This is one half of the shell round a powered joint that swings an exoskeleton's leg sideways; four are needed a year, for dry indoor use. From the joint axis and middle plane, with angles anticlockwise from the fixed bar's direction seen from that plane, it meets: the bar, 21 mm thick, offset 41 mm toward 90 degrees, with 6 mm dowels at 70 and 86 mm and M6 screws at 60 and 96; bearings of 114.3 × 6.35 and 47.625 × 4.76 mm, their outer faces at 38 and 16; a retainer over the large one, on twelve M2 at radius 59.7, the first at 0 degrees; a 12 mm pivot pin at radius 104, −23 degrees, outside an actuator lug that reaches 28, with its M4 screw at radius 91; a post with a 7 mm pilot and an M4 screw at radius 66.5, −76 degrees; a circuit board on three M3 at radius 27.5, the first at 14 degrees, its plugs round −11 degrees at radius 42. A 15 mm wide moving boss passes through at radius 43, end centres at 185 and 227 degrees, and must stop after −19 and +17 degrees. Both halves share 100 N m and a 3.5 kN actuator force.

Two bearing seats, a pin seat and dowel holes must agree with one another, so I mill the half from 7075 plate and cut all of them in one set-up. The floor is 3 mm thick. A 125 mm rim leaves 5.4 mm of wall round the large bearing, and a raised boss holds the small one.

The bar's lug is 7 mm thick. Dowels 16 mm apart turn 100 N m into 6.25 kN, half of it here: 3.1 kN on 6 × 6.2 mm between the chamfers is 84 MPa. The pivot sits in an arm 9.5 mm thick that starts 28.5 mm out, so the actuator's lug swings under it with 0.5 mm to spare. 

An 18 mm wide curved window lets the boss through, and its ends are the joint's hard stops. A second slot, 17 mm wide, opens over the board's plugs.

CAD program (build123d, mm):

```python
"""Abduction housing b, the half on the circuit board's side.

z is the joint axis, from the middle plane, and x the bar's direction. The half is drawn upward and mirrored at the end, so it lies from z = -10.5 to -38.
"""

import math
from collections import namedtuple
from functools import cache
from build123d import *

OFFSET = 41  # tubes and links pass the joint axes at this distance
ABDUCTION_RANGE = (-19, 17)
HIP_RANGE = (-18, 110)
RIM_R, RIM_BORE = 62.5, 111
GAP = 10.5
WALL_TOP = 13.5
BOSS_TOP = 17
RIM_TOP = 38
BOSS_R, BOSS_LIP = 31, 45
MAIN_BEARING, LEVER_BEARING = (101.6, 114.3, 6.35), (38.1, 47.625, 4.76)  # thin-section KA040 and KAA15
LEVER_BEARING_TOP = 16
MAIN_SEAT, LEVER_SEAT = RIM_TOP - MAIN_BEARING[2], LEVER_BEARING_TOP - LEVER_BEARING[2]
RETAINER_SCREW_R = 59.7
RETAINER_SCREWS = 12
LUG_TOP, LUG_END, LUG_HALF = 17.5, 106, 12
BAR_SCREWS, BAR_DOWELS = (60, 96), (70, 86)  # the dowels carry the torque
ARM_Z, ARM_SPREAD, ARM_END_R = (28.5, RIM_TOP), 18, 8.5
PIVOT_SEAT = 12
FLAG_SCREW = 13
TIE_R = 66.5
TIE_PILOT_D = 7
TIE_PILOT = 3
PIVOT_R = 104
ROOT_R = 43
ROOT_ENDS = (-85, -43)
BOARD_SCREW_R = 27.5
PORT_R = 42
PORT_D = 17
PORT_SPAN = 32
Housing = namedtuple("Housing", "pivot tie board sweep")  # directions, with the proximal bar along x at y = OFFSET; sweep: of the moving boss's end centres, through the range
HIP_HOUSING = Housing(-23, -76, 14, [90 + end - root for end, root in zip(HIP_RANGE, ROOT_ENDS[::-1])])
ABDUCTION_HOUSING = HIP_HOUSING._replace(sweep=[270 + end + root for end, root in zip(ABDUCTION_RANGE, ROOT_ENDS)])
WINDOW = 18
STOP_LAG = 1.95


def polar(r, angle):
    return (r * math.cos(math.radians(angle)), r * math.sin(math.radians(angle)))


def ring_of(r, count, start=0):
    return [polar(r, start + 360 * k / count) for k in range(count)]


CUT = Mode.SUBTRACT


def layer(sketch, z0, z1, mode=Mode.ADD, plane=Plane.XY):
    extrude(plane.offset(z0) * sketch, z1 - z0, dir=plane.z_dir, mode=mode)


def discs(spots, d):
    with BuildSketch() as sketch:
        with Locations(*spots):
            Circle(d / 2)
    return sketch.sketch


def holes(spots, d, z0, z1, plane=Plane.XY):
    layer(discs(spots, d), z0, z1, CUT, plane)


def polygon(points, r=0):
    with BuildSketch() as sketch:
        with BuildLine():
            Polyline(*points, close=True)
        make_face()
        if r:
            fillet(sketch.vertices(), r)
    return sketch.sketch


def hull(*circles):
    """The outline stretched anticlockwise round circles (x, y, r); r = 0 is a corner, r < 0 a hollow."""
    tangents = []
    for (x0, y0, r0), (x1, y1, r1) in zip(circles, circles[1:] + circles[:1]):
        way = math.degrees(math.atan2(y1 - y0, x1 - x0) - math.acos((r0 - r1) / math.hypot(x1 - x0, y1 - y0)))
        tangents.append((Vector(x0, y0) + polar(r0, way), Vector(x1, y1) + polar(r1, way)))
    with BuildSketch() as sketch:
        with BuildLine():
            for (start, end), (onward, _) in zip(tangents, tangents[1:] + tangents[:1]):
                Line(start, end)
                if (end - onward).length > 1e-6:
                    TangentArc(end, onward, tangent=end - start)
        make_face()
    return sketch.sketch


def arc_slot(r, start, end, width):
    with BuildSketch() as sketch:
        with BuildLine():
            corners = [polar(r + width / 2, start), polar(r + width / 2, end), polar(r - width / 2, end), polar(r - width / 2, start)]
            ThreePointArc(corners[0], polar(r + width / 2, (start + end) / 2), corners[1])
            ThreePointArc(corners[1], Vector(polar(r, end)) + polar(width / 2, end + 90), corners[2])
            ThreePointArc(corners[2], polar(r - width / 2, (start + end) / 2), corners[3])
            ThreePointArc(corners[3], Vector(polar(r, start)) + polar(width / 2, start - 90), corners[0])
        make_face()
    return sketch.sketch


def blended(sketches, r):
    """The sketches as one, with each sharp corner rounded."""
    with BuildSketch() as sketch:
        for one in sketches:
            add(one)
        sharp = []
        for corner in sketch.vertices():
            ways = [edge % t for edge in sketch.edges() for t in (0, 1) if (edge @ t - Vector(corner)).length < 1e-5]
            if ways[0].cross(ways[1]).length > 0.02:
                sharp.append(corner)
        fillet(sharp, r)
    return sketch.sketch


def turned(profile, mode=Mode.ADD, at=Location()):
    """Revolves (diameter, z) points about z; a third number chamfers that corner."""
    points = []
    for before, point, after in zip(profile[-1:] + profile[:-1], profile, profile[1:] + profile[:1]):
        here = Vector(point[0] / 2, point[1])
        points += [here + (Vector(other[0] / 2, other[1]) - here).normalized() * point[2] for other in (before, after)] if point[2:] else [here]
    revolve(at * (Plane.XZ * polygon(points)), Axis.Z.located(at), mode=mode)


def lead_in(d, z, way=1, size=0.4, spots=((0, 0),), plane=Plane.XY):
    """Chamfers the mouths of bores in a face at z that looks along way."""
    for spot in spots:
        turned([(0, z), (d + 2 * size, z), (d, z - way * size), (0, z - way * size)], CUT, Location(plane) * Pos(*spot))


def pin_holes(spots, d, z0, z1, plane=Plane.XY):
    """Reamed through, with a lead-in at each end."""
    holes(spots, d, z0, z1, plane)
    for z, way in ((z0, -1), (z1, 1)):
        lead_in(d, z, way, spots=spots, plane=plane)


AXIS = [(0, 0)]
RETAINER_HOLES = ring_of(RETAINER_SCREW_R, RETAINER_SCREWS)
PRESS, SLIP = -0.03, 0.03  # reamed holes against the pin's size
SEAT = -0.01


def housing_half(kind):
    tie, pivot = polar(TIE_R, kind.tie), polar(PIVOT_R, kind.pivot)
    rim, main, small = discs(AXIS, 2 * RIM_R), MAIN_BEARING[1] + SEAT, LEVER_BEARING[1] + SEAT
    with BuildPart() as half:
        layer(rim, GAP, RIM_TOP)
        lug = hull((0, RIM_R - 1, 0), (0, OFFSET - LUG_HALF, 0), (LUG_END - 8, OFFSET - LUG_HALF + 8, 8), (LUG_END - 8, OFFSET + LUG_HALF - 8, 8))
        layer(blended([rim, lug, hull((*tie, 6), (*polar(40, kind.tie), 12))], 4.5), GAP, LUG_TOP)
        arm = hull((*polar(RIM_R - 2, kind.pivot + ARM_SPREAD), 0), (*polar(RIM_R - 2, kind.pivot - ARM_SPREAD), 0), (*pivot, ARM_END_R))
        layer(blended([rim, arm], 4.5), *ARM_Z)
        layer(hull((*polar(68, kind.pivot + 6), 4.5), (*polar(68, kind.pivot - 6), 4.5), (*polar(80, kind.pivot), 4.5)), *ARM_Z, CUT)
        turned([(2 * BOSS_R, WALL_TOP), (RIM_BORE, WALL_TOP), (RIM_BORE, MAIN_SEAT), (main, MAIN_SEAT), (main, RIM_TOP), (0, RIM_TOP), (0, GAP),
                (BOSS_LIP, GAP), (BOSS_LIP, LEVER_SEAT), (small, LEVER_SEAT), (small, BOSS_TOP), (2 * BOSS_R, BOSS_TOP)], CUT)
        lead_in(main, RIM_TOP)
        lead_in(small, BOSS_TOP)
        layer(arc_slot(ROOT_R, kind.sweep[0] + STOP_LAG, kind.sweep[1] - STOP_LAG, WINDOW), GAP, WALL_TOP, CUT)  # its ends are the hard stops
        layer(arc_slot(PORT_R, kind.board - PORT_SPAN, kind.board + PORT_SPAN, PORT_D), GAP, WALL_TOP, CUT)
        holes(ring_of(BOARD_SCREW_R, 3, kind.board), 3, GAP, BOSS_TOP)
        holes(RETAINER_HOLES, 2, RIM_TOP - 6, RIM_TOP)
        holes([(x, OFFSET) for x in BAR_SCREWS], 6.6, GAP, LUG_TOP)
        pin_holes([(x, OFFSET) for x in BAR_DOWELS], 6 + SLIP, GAP, LUG_TOP)
        holes([tie], 4.5, GAP, LUG_TOP)
        holes([tie], TIE_PILOT_D + SLIP, GAP, GAP + TIE_PILOT + 0.7)
        lead_in(TIE_PILOT_D + SLIP, GAP, -1, spots=[tie])
        holes([pivot], PIVOT_SEAT + PRESS, *ARM_Z)
        lead_in(PIVOT_SEAT + PRESS, ARM_Z[1], spots=[pivot])
        holes([polar(PIVOT_R - FLAG_SCREW, kind.pivot)], 4, *ARM_Z)
    return half.part


@cache
def make_abduction_housing_a():
    return housing_half(ABDUCTION_HOUSING)


part = make_abduction_housing_a()

with BuildPart() as other:
    add(part)
    mirror(about=Plane.XY, mode=Mode.REPLACE)

result = other.part
```
